Between a strain wave gear and its motor sits this plate, which closes the gear and carries the fast shaft's 70 × 90 × 10 bearing. Distances run toward the motor from the back of the gear's toothed ring. That ring is 170 mm across and 22 mm thick, with sixteen 9 mm holes on a 150 mm circle for M8 screws into the housing, at 13.3 kN each. The gear's cup, up to 127 mm across, turns flush with its back. From there the 76 mm hub of the wave generator, which spins in the cup, reaches to the bearing. The bearing starts at 3 mm, with a shim of about 0.5 mm behind it, picked in steps of 0.02 mm to suit the measured bearing and seat. It takes 0.6 kN of thrust either way. The motor casing seats at 10.5 mm with a 150.05 mm bore and eight 4.5 mm holes on a 165 mm circle. Windings start at 14 mm, between 118 and 145 mm diameter. The plate must pass a 176 mm bore. It works in grease; 1200 a year.

The plate is short of length: M8 heads, bearing and motor pilot share about 13 mm. I turn it from 7075-T6 and sink the heads in 14 mm counterbores, which leave 2 mm under each. The pressure there is 13 300 / 69 mm² = 193 MPa, which 7075 bears.

A 4 mm rim fits over the toothed ring and centres the plate. A recess 135 mm across and 1.5 mm deep clears the turning cup. The bearing sits in a 90.03 mm bore against a 1.5 mm shoulder, which takes the thrust one way. For the other way a 115 mm boss stands out inside the windings, with six M3 threads for a retainer. Its face lies 0.02 to 0.04 mm short of the shim, so the retainer nips the bearing.

A 150 mm spigot, 1.5 mm high, centres the motor casing. The counterbores cut away about half of its edge, and what remains still centres. The casing's eight M4 threads go through the 10.5 mm rim, between the M8 screws.

The part in CadQuery (millimetres):

```python
"""Large bearing plate. Closes the gear toward the motor, and holds the bearing that takes the wave generator's thrust: on its shoulder in driving, on the retainer in braking.
z = 0 is the face on which the gear's housing seats in the arm. The back of the toothed ring lies at z = -57.5, and the motor lies toward -z."""

import cadquery as cq


class LARGE:
    """Sizes of the large joint."""

    body_d, body_len = 176, 68
    in_z = -60.5
    stator_d = 150
    casing_pcd, casing_n, casing_m = 165, 8, 4


SHIM_T, NIP = 0.5, 0.03
PLAY = 0.03
SPIGOT = 1.5


class GEAR:
    """Sizes of the gear."""

    spline_d, spline_w, spline_pcd, spline_n, spline_m = 170, 22, 150, 16, 8
    cup_len = 34.5
    boss_z = -1
    room_d = 135
    input_bearing = (70, 90, 10)
    input_shoulder = (85, 1.5)
    retainer_d, retainer_pcd, retainer_m, retainer_screw = 115, 107, 3, 8
    spline_z = boss_z - cup_len  # where the circular spline seats
    plate_z = spline_z - spline_w
    head_z = plate_z - 2
    retainer_z = LARGE.in_z - input_bearing[2] - SHIM_T + NIP


HEAD_D = {3: 5.5, 4: 7, 5: 8.5, 6: 10, 8: 13, 10: 16, 14: 21}  # ISO 4762
PITCH = {2: 0.4, 3: 0.5, 4: 0.7, 5: 0.8, 6: 1, 8: 1.25, 10: 1.5, 14: 2}
CLEAR = {3: 3.4, 4: 4.5, 5: 5.5, 6: 6.6, 8: 9, 10: 11, 14: 15.5}
TAP_DRILL = {3: 2.5, 4: 3.3, 5: 4.2, 6: 5, 8: 6.8, 10: 8.5, 14: 12}


def chamfered(profile):
    """(radius, z) corners of a turned profile that is given as (diameter, z) or (diameter, z, chamfer)."""
    corners, points = [cq.Vector(p[0] / 2, p[1]) for p in profile], []
    for k, (corner, given) in enumerate(zip(corners, profile)):
        if len(given) == 3:
            points += [corner + (other - corner).normalized() * given[2] for other in (corners[k - 1], corners[(k + 1) % len(corners)])]
        else:
            points.append(corner)
    return [(p.x, p.y) for p in points]


def turned(profile):
    """The body of revolution of a profile about the Z axis."""
    return cq.Workplane("XZ").polyline(chamfered(profile)).close().revolve(360, (0, 0), (0, 1))


def rods(pcd, count, start, d, z0, z1):
    """A cylinder from z0 to z1 at each point of a bolt circle: holes, where they are subtracted."""
    return cq.Workplane("XY", origin=(0, 0, z0)).polarArray(pcd / 2, start, 360, count).circle(d / 2).extrude(z1 - z0)


def counterbore(m):
    return HEAD_D[m] + 1 if m > 3 else 6


def bearing_plate_profile():
    j, g = LARGE, GEAR
    seat, (shoulder, shoulder_t) = g.input_bearing[1] + PLAY, g.input_shoulder
    lip, face, floor, pilot = g.plate_z + 4, -j.body_len - SPIGOT, j.in_z + shoulder_t, g.spline_d + PLAY
    return [(pilot, lip, 0.5), (j.body_d - 1, lip, 0.3), (j.body_d - 1, -j.body_len, 0.3), (j.stator_d, -j.body_len), (j.stator_d, face, 0.3), (g.retainer_d, face), (g.retainer_d, g.retainer_z, 0.3),
            (seat, g.retainer_z, 0.3), (seat, j.in_z), (shoulder, j.in_z), (shoulder, floor), (g.room_d, floor), (g.room_d, g.plate_z), (pilot, g.plate_z)]


j, g = LARGE, GEAR
spline_holes = g.spline_pcd, g.spline_n, 180 / g.spline_n
casing_holes = j.casing_pcd, j.casing_n, 180 / j.casing_n
retainer_holes = g.retainer_pcd, 6, 0
thread_end = g.retainer_z + g.retainer_screw

result = (
    turned(bearing_plate_profile())
    .cut(rods(*spline_holes, CLEAR[g.spline_m], g.plate_z, g.head_z))
    .cut(rods(*spline_holes, counterbore(g.spline_m), g.head_z, -j.body_len - SPIGOT))
    .cut(rods(*casing_holes, j.casing_m, g.plate_z, -j.body_len))
    # tapped holes, drilled three pitches deeper
    .cut(rods(*retainer_holes, g.retainer_m, g.retainer_z, thread_end))
    .cut(rods(*retainer_holes, TAP_DRILL[g.retainer_m], thread_end, thread_end + 3 * PITCH[g.retainer_m]))
)
```
